An operator pulls this ring with two fingers to release a screwdriver bit. It slides on a round bit holder. Heights are from the holder's mouth, z = 0.

- Holder: a collar 10.5 mm across from z = 0 to 2, then 7.97 mm.
- Two 2 mm balls at z = 11 lock the bit with their outsides 4.0 mm from the axis. They must be held there at rest and get at least 0.55 mm outward after a 3 mm pull toward the mouth.
- Spring: 9.5 mm outside, from the collar at z = 2 to z = 9.5. It presses with 4 N, and 6 N when pulled.
- A wire ring on the holder, 8.8 mm outside, at z = 13, stops the upward travel and is fitted last, from above. The collar must stop the pull.
- The machine's plate begins at z = 18; its hole is 14 mm.
- Frequent bit changes with greasy fingers; 1,500 a year.

All the work is inside, in four bores on one axis, so this is a turned part. The balls bear on it at points, so free-cutting steel is case hardened and its land ground. Nickel plating protects it from hands.

From the mouth, a 10.7 mm bore runs on the holder's collar with 0.1 mm each side and guides the sleeve. It ends 5 mm up, so its step meets the collar after exactly 3 mm. A 9.9 mm bore houses the spring up to 9.5 mm.

Next comes the 8.1 mm land that holds the balls in. Above it the bore opens to 9.2 mm, which gives the balls 0.6 mm. A 45° cone between the two pushes them back as the sleeve returns, and it also stops on the wire ring. A chamfer at the top lets the spread ring reach its groove.

At 12 mm outside, the mouth's wall is 0.65 mm. The three grip grooves there are therefore only 0.1 mm deep. Alone, they would be too shallow for greasy fingers: at a friction of 0.1, the 6 N pull would take a 30 N squeeze from each of the two. So two more grooves of the same 1.5 mm radius, at z = 10.8 and 13, are 0.4 mm deep, and leave at least 1 mm of wall. The fingers pull on their flanks, which are up to 43° steep.

The model, in build123d:

```python
"""Sleeve."""

import math
from build123d import *

LEAD = 0.3  # lead-in chamfer
HOLDER_L = 24
NOSE_L = 2
WIRE = 0.8
WIRE_Z = -11
SLEEVE_D, SLEEVE_L, SLEEVE_TRAVEL = 12, 16, 3
GRIP_GROOVES, GRIP_GROOVE_R, GRIP_GROOVE_DEPTH = (2.2, 3.8, 5.4), 1.5, 0.1
DEEP_GROOVES, DEEP_GROOVE_DEPTH = (10.8, 13), 0.4  # for greasy fingers, where the wall is thick enough
LAND, RELIEF, SPRING_BORE, MOUTH_BORE = 8.1, 9.2, 9.9, 10.7  # inside the sleeve
SPRING_L = 7.5
SPRING_Z = NOSE_L - HOLDER_L
CAM = (RELIEF - LAND) / 2  # the cone that pushes the balls in and stops on the wire ring
SLEEVE_STOP = HOLDER_L + SPRING_Z + SLEEVE_TRAVEL  # these three are from the sleeve's mouth
SLEEVE_SEAT = HOLDER_L + SPRING_Z + SPRING_L
SLEEVE_CAM = HOLDER_L + WIRE_Z
UP = (Align.CENTER, Align.CENTER, Align.MIN)
DOWN = (Align.CENTER, Align.CENTER, Align.MAX)


def steps(*rows):
    """Half section of a round piece, to revolve about z: a (diameter, from, to) for each step."""
    with BuildSketch(Plane.XZ) as section:
        for d, low, high in rows:
            with Locations((0, low)):
                Rectangle(d / 2, high - low, align=Align.MIN)
    return section.sketch


def rims(piece, *rows):
    """The round edges about z that have these (diameter, height)."""
    rounds = [e for e in piece.edges().filter_by(GeomType.CIRCLE) if math.hypot(e.arc_center.X, e.arc_center.Y) < 1e-4]
    return [e for e in rounds for d, z in rows if abs(2 * e.radius - d) < 1e-4 and abs(e.arc_center.Z - z) < 1e-4]


with BuildPart() as sleeve:
    Cylinder(SLEEVE_D / 2, SLEEVE_L, align=UP)
    chamfer(sleeve.edges().filter_by(GeomType.CIRCLE), LEAD)
    revolve(steps((MOUTH_BORE, 0, SLEEVE_STOP), (SPRING_BORE, SLEEVE_STOP, SLEEVE_SEAT), (LAND, SLEEVE_SEAT, SLEEVE_CAM),
                  (RELIEF, SLEEVE_CAM, SLEEVE_L)), Axis.Z, mode=Mode.SUBTRACT)
    chamfer(rims(sleeve, (RELIEF, SLEEVE_L)), WIRE / 2)  # lets the spread wire ring reach its groove
    with Locations((0, 0, SLEEVE_CAM)):
        Cone(LAND / 2, RELIEF / 2, CAM, align=DOWN, mode=Mode.SUBTRACT)
    with Locations(*[(0, 0, z) for z in GRIP_GROOVES]):
        Torus(SLEEVE_D / 2 + GRIP_GROOVE_R - GRIP_GROOVE_DEPTH, GRIP_GROOVE_R, mode=Mode.SUBTRACT)
    with Locations(*[(0, 0, z) for z in DEEP_GROOVES]):
        Torus(SLEEVE_D / 2 + GRIP_GROOVE_R - DEEP_GROOVE_DEPTH, GRIP_GROOVE_R, mode=Mode.SUBTRACT)

result = sleeve.part
```
